This is the lower front of a benchtop instrument, with its power switch and a USB port, and it leans forward 12° from upright. From a point 0.7 mm in front of the middle of its lower edge, with y up the lean, an upper moulding begins at y = 112, 17 mm forward; supports for it lie at x = -178 and 129, y = 28 and 80, 16 mm back; and the sides of a 392 mm wide case fit inside it. The rocker switch, centred on (158.5, 44), needs a 22 x 19.2 mm cut-out, stands 5.2 mm above its seat and is pressed with 4 N; the socket at (158.5, 84) has screw ears 22 mm apart and takes sticks of 9 x 18 mm. A floor plate ends 4.9 mm behind that point, or 13 mm beyond x = 133, the surface is wiped with ethanol, and the yearly need is 1,000.

The part joins two edges that are 17 + 0.7 = 17.7 mm out of line and has to take a switch and a socket as well. One ABS moulding does all of it, with 2.5 mm walls, 1° draft and cored screw bosses. At 400 mm wide it reaches over the case's sides. The face is a hollow curve of 167 mm radius that meets the upper moulding with a 0.3 mm gap.

Switch and port share a recess. Its floor lies 9 mm back, so with the wall it takes 9 + 2.5 = 11.5 mm of the 13 mm before the floor plate. The rocker then ends 9 - 5.2 = 3.8 mm back, no further out than the hollow face beside it, and is not easily knocked. The recess runs out through the lower edge, so wiping liquid does not collect in it, and its sides flare by 12°, which gives fingers room.

The USB opening is 10.6 x 19.6 mm at the back and narrows outward with its draft, which still leaves at least 0.4 mm round a stick. Two small bosses behind it hold the socket's ears.

The part in CadQuery (millimetres):

```python
"""Apron."""

from math import atan2, cos, radians, sin, tan
import cadquery as cq


def grid(xs, ys):
    return [(x, y) for x in xs for y in ys]


FACE = cq.Location((0, -317, 303), (1, 0, 0), 47)
CHIN = cq.Location((0, -408, 5), (1, 0, 0), 102)
FASCIA_W = 400
APRON_WALL = 2.5
EDGE_R = 6
DRAFT = 1
SEAM_GAP = 0.3
SEAM = (-229.5, -35)
BEZEL_SKIRT = [(-233, -33.5), (-213, -42), (-205, -30), (-188, -24), (-90, -25), (51, -36), (66.5, -19.2), (66.5, -17.2)]
APRON_FACE = [(-12, 2), (56, -2), (124, 24)]
APRON_SKIRT = [(-4, -19), (60, -20), (122, 2)]
BOSS_Z = -16
BOSS_X = (-178, 129)
APRON_BOSS_Y = (28, 80)
BAY_X, BAY_W, BAY_Z, BAY_R, BAY_CURVE = 158.5, 39, -9, 3, ((58, -9), (104, 16))
ROCKER_AT, ROCKER_CUT, FRONT_USB_AT, FRONT_USB_EARS, FRONT_USB_Z = (BAY_X, 44), (22, 19.2), (BAY_X, 84), 22, -16
FRONT_USB_CUT = (10.6, 19.6)  # the body of a USB stick, 9 x 18, passes it


def slab(outline, inset):
    """A side outline drawn across the fascia's width, with draft and round edges."""
    if inset:
        outline = outline.offset2D(-inset, "intersection")
    width = FASCIA_W + 2 * (50 * tan(radians(DRAFT)) - inset)
    sides = cq.Workplane("XY", origin=(0, 0, -80)).rect(width, 600).extrude(120, taper=DRAFT)
    return (
        outline.extrude(FASCIA_W, both=True)
        .intersect(sides)
        .edges("not %LINE")
        .fillet(EDGE_R - inset)
    )


def behind(start, middle, end):
    """All that lies behind a skirt's rear edge, given as an arc."""
    return (
        cq.Workplane("YZ")
        .moveTo(*start)
        .threePointArc(middle, end)
        .lineTo(300, end[1])
        .lineTo(300, -100)
        .lineTo(-300, -100)
        .lineTo(-300, start[1])
        .close()
        .extrude(FASCIA_W, both=True)
    )


def bosses(points, z, screw, within):
    """Screw bosses that stand on the inside of a moulding and end at z."""
    post = cq.Solid.makeCone(screw + 0.4, screw + 0.4 + 50 * tan(radians(DRAFT)), 50)
    pilot = cq.Solid.makeCone(0.41 * screw, 0.41 * screw - 25 * tan(radians(DRAFT)) / 2, 25)
    places = cq.Workplane("XY", origin=(0, 0, z)).pushPoints(points)
    posts = places.eachpoint(lambda loc: post.moved(loc), True, combine=True)
    pilots = places.eachpoint(lambda loc: pilot.moved(loc), True, combine=True)
    return posts.cut(pilots).intersect(within)


def apron_bay(inset):
    """The recess for the switch and the port."""
    (y0, z0), (y1, z1) = BAY_CURVE
    rise = 2 * atan2(z1 - z0, y1 - y0)
    y, z = y1 + 28 * cos(rise), z1 + 28 * sin(rise)
    profile = (
        cq.Workplane("YZ")
        .moveTo(-30, BAY_Z)
        .lineTo(y0, z0)
        .tangentArcPoint((y1, z1), relative=False)
        .lineTo(y, z)
        .lineTo(-30, z)
        .close()
    )
    if inset:
        profile = profile.offset2D(inset, "intersection")
    sides = (
        cq.Workplane("XY", origin=(BAY_X, 0, BAY_Z - 5))
        .rect(BAY_W - 4 + 2 * inset, 300)
        .extrude(60, taper=-12)
    )
    return (
        profile.extrude(FASCIA_W)
        .intersect(sides)
        .edges()
        .filter(lambda e: e.Center().z < z - 5 and e.BoundingBox().ylen > 5)
        .fillet(BAY_R + inset)
    )


def apron_body(inset=0):
    outline = (
        cq.Workplane("YZ")
        .moveTo(*APRON_FACE[0])
        .threePointArc(APRON_FACE[1], APRON_FACE[2])
        .lineTo(APRON_FACE[2][0], -70)
        .lineTo(APRON_FACE[0][0], -70)
        .close()
    )
    body = slab(outline, inset).cut(apron_bay(inset))
    if not inset:
        across = cq.Plane((0, *SEAM), (1, 0, 0), (0, SEAM[1] - BEZEL_SKIRT[1][1], BEZEL_SKIRT[1][0] - SEAM[0]))
        seam = CHIN.inverse * FACE * cq.Location(across) * cq.Location((0, 0, -SEAM_GAP))
        chin = CHIN.inverse * cq.Location(CHIN.toTuple()[0])
        half = cq.Workplane("XY").box(1000, 1000, 500, centered=(True, True, False)).val()
        body = body.cut(cq.Workplane(obj=half.moved(seam)))
        body = body.intersect(cq.Workplane(obj=half.moved(chin)))
    return body


within = apron_body(APRON_WALL / 2)
usb_screws = [(FRONT_USB_AT[0] + s * FRONT_USB_EARS / 2, FRONT_USB_AT[1]) for s in (-1, 1)]
rocker = cq.Workplane("XY", origin=(*ROCKER_AT, BAY_Z)).rect(*ROCKER_CUT).extrude(-APRON_WALL)
front_usb = cq.Workplane("XY", origin=(*FRONT_USB_AT, FRONT_USB_Z)).rect(*FRONT_USB_CUT).extrude(25, taper=DRAFT)

apron = (
    apron_body()
    .cut(apron_body(APRON_WALL))
    .cut(behind(*APRON_SKIRT))
    .union(bosses(grid(BOSS_X, APRON_BOSS_Y), BOSS_Z, 3.5, within))
    .union(bosses(usb_screws, FRONT_USB_Z, 2.2, within))
    .cut(rocker)
    .cut(front_usb)
)

result = apron
```
